- Brings a circuit breaker's rail forward from a case's back panel, so that the breaker reaches its window in the front cover.
- Datum: centre of the rail's back; x right, z up.
- Rail: 35 x 7.5 mm, 75 long, level, with two M4 screws 50 mm apart.
- Panel: 80.8 mm behind the datum, with 4 mm pegs, 0.7 mm high, at x -49.4 and 31.4, z 0.
- On the panel, a flange of the case begins at x 45.5.
- A control board ends at x -45.5, with its back 8.8 mm in front of the panel. Its 4.2 mm supports stand at x -50.5, z -30 and 25.
- Warm air from a heat sink below must pass upward.
- Several leads run past and need tying, at two depths on either side.
- Load: 15 N up or down on the breaker's lever, 78 mm in front of the datum.
- 3,000 a year, indoors.

A hat section, open above and below, carries the rail 80.8 mm forward and lets the heat sink's air through. It is 82 mm wide, which leaves 77 mm flat between the bends for the 75 mm rail. At 40 mm high it passes between the control board's supports.

The left foot points outward, behind the control board. The right foot points inward, because outward it would run onto the case's flange. Holes of 4.2 mm in both feet fit the panel's pegs.

The side walls stand on edge to the lever's force. Even through the tie slots they see no more than 15 x 160 / 450 = 5 MPa, so 1.2 mm DC01 is enough. Each wall has four slots of 16 x 4, near its upper and lower edges, for cable ties.

The blank is laser-cut and bent. As the hat is about as deep as it is wide, the last bend needs a gooseneck punch. Two M4 nuts are pressed into the seat, and the bracket is welded in and coated with the body.

CAD program (build123d, mm):

```python
"""Breaker bracket. A hat on the back panel, open above and below for the sink's air. Origin: the rail's seat."""

from build123d import *

CLINCH = {3: (4.2, 6.3, 1.5), 4: (5.4, 7.9, 2), 5: (6.4, 8.7, 2), 6: (8.7, 11, 4)}  # shank, body, height
DEPTH = 150
SHEET = 1.2
BACK = DEPTH - SHEET
FLANGE = 15
CORNER_R = 3
PEG_HOLE = 4.2
PEG_INSET = 9
RAIL_H = 7.5
RAIL_PITCH = 25
NOSE_H = 62
NOSE_PROUD = 1.5
BAY_Y = NOSE_H - NOSE_PROUD
BRACKET_W = 82
BRACKET_H = 40
BRACKET_TIES, BRACKET_TIE_EDGE = (15, 50), 6
TIE_SLOT = (16, 4)
CUT = Mode.SUBTRACT


def folded(points, t, r=None):
    """The section of a sheet t thick, bent at inside radius r, about its middle line."""
    with BuildSketch() as section:
        with BuildLine():
            FilletPolyline(*points, radius=(r or t) + t / 2)
        trace(line_width=t)
    return section.sketch


def free_corners(strip, t):
    """The edges through the thickness at both ends of a folded strip."""
    return strip.edges().filter_by(lambda edge: abs(edge.length - t) < 1e-4)


side, foot, tip = (BRACKET_W - SHEET) / 2, BACK - BAY_Y - RAIL_H - SHEET / 2, BRACKET_W / 2 - FLANGE
with BuildPart() as bracket:
    hat = folded([(-side - FLANGE, foot), (-side, foot), (-side, SHEET / 2), (side, SHEET / 2), (side, foot), (tip, foot)], SHEET)
    extrude(hat, amount=BRACKET_H / 2, both=True)
    fillet(free_corners(bracket, SHEET), CORNER_R)
    with BuildSketch(Plane.XZ):
        with GridLocations(2 * RAIL_PITCH, 0, 2, 1):
            Circle(CLINCH[4][0] / 2)
    extrude(amount=-SHEET, mode=CUT)
    with BuildSketch(Plane.XZ.offset(-foot)):
        with Locations((-PEG_INSET, 0)), GridLocations(2 * side, 0, 2, 1):
            Circle(PEG_HOLE / 2)
    extrude(amount=SHEET, both=True, mode=CUT)
    with BuildSketch(Plane.YZ):  # for cable ties
        with Locations(*[(y, 0) for y in BRACKET_TIES]), GridLocations(0, BRACKET_H - 2 * BRACKET_TIE_EDGE, 1, 2):
            SlotOverall(*TIE_SLOT)
    extrude(amount=BRACKET_W, both=True, mode=CUT)

result = bracket.part
```
